- Holds a drone's arm down in the saddle of its side frame.
- Datum: the arm's axis, level with the saddle block's top face.
- The arm is a carbon tube, 40 mm outside; the block below cups its lower half.
- The block has two M3 threads, 8 mm deep, 26 mm either side of the axis.
- In flight the frame, battery and cargo hang from the arm through this piece: about 80 N at full thrust.
- The tube must be gripped, so that it can't rattle or creep.
- It comes off when an arm is replaced.
- Outdoors, with constant vibration.
- 1,800 a year.

Seen along the arm this is one flat profile, so I laser cut it from 8 mm 6061-T6 plate and then drill the two screw holes through its edge.

It is half a ring, 3 mm thick, with a bore equal to the tube's 40 mm. Flight loads are small: 40 N per side on 24 mm² is under 2 MPa of pull, and the screw, 4.5 mm outside the wall's middle, adds 15 MPa of bending.

Grip comes from the ears. They stand 0.5 mm above the block when the ring touches the tube, so the screws close on the carbon and not on the block. The ears are 5 mm thick, to stay straight as that gap is pulled on, and reach 31 mm from the axis. A 3.4 mm hole in the 8 mm width leaves 2.3 mm on each side.

The screws load the ring far more than flight does. Tighten them to 0.2 N m only, and set them with thread lock. That is about 330 N each, eight times the flight load, and brings the 3 mm wall to some 140 MPa, where 6061-T6 yields at 240 MPa. An M3's usual 1 N m would bring it to about 700 MPa and bend the strap for good.

The part in build123d (millimetres):

```python
"""Arm strap. The origin lies on the arm's axis; y points up and z runs along the arm."""

import math
from functools import cache
from build123d import *

TUBE_D = 40
CLEAR = {3: 3.4, 4: 4.5}  # clearance holes
BLOCK_EAR = 31
STRAP_W = 8
STRAP_T = 3
STRAP_SCREW = 26
STRAP_EAR = 5
STRAP_GAP = 0.5
LOW, HIGH = (Align.CENTER, Align.CENTER, Align.MIN), (Align.CENTER, Align.CENTER, Align.MAX)
Y = Vector(0, 1, 0)


def aim(at, z, x=None):
    """A place at a point, with its z (and x) along the given ways."""
    return Location(Plane(at, x_dir=x, z_dir=z))


def drill(d, depth, *places, point=False):
    """Holes from each place down its -z; point: they end in the drill's cone."""
    with Locations(*places):
        Cylinder(d / 2, depth, align=HIGH, mode=Mode.SUBTRACT)
        if point:
            with Locations(Pos(0, 0, -depth) * Rot(180, 0, 0)):
                Cone(d / 2, 0, d / 2 / math.tan(math.radians(59)), align=LOW, mode=Mode.SUBTRACT)


def strap_section(bore, wall, ear_end, ear, gap, blend=0):
    """Half a ring with two ears, which stand a gap above the tube's middle."""
    with BuildSketch() as section:
        Circle(bore / 2 + wall)
        RectangleRounded(2 * ear_end, 2 * (gap + ear), 1)
        if blend:
            fillet(section.vertices().filter_by(lambda v: abs(v.X) < bore / 2 + wall), blend)
        Circle(bore / 2, mode=Mode.SUBTRACT)
        with Locations((0, gap - 30)):
            Rectangle(80, 60, mode=Mode.SUBTRACT)
    return section.sketch


@cache
def make_arm_strap():
    with BuildPart() as strap:
        extrude(strap_section(TUBE_D, STRAP_T, BLOCK_EAR, STRAP_EAR, STRAP_GAP), STRAP_W / 2, both=True)
        drill(CLEAR[3], STRAP_EAR, *(aim((s * STRAP_SCREW, STRAP_GAP + STRAP_EAR, 0), Y) for s in (1, -1)))
    return strap.part


result = make_arm_strap()
```
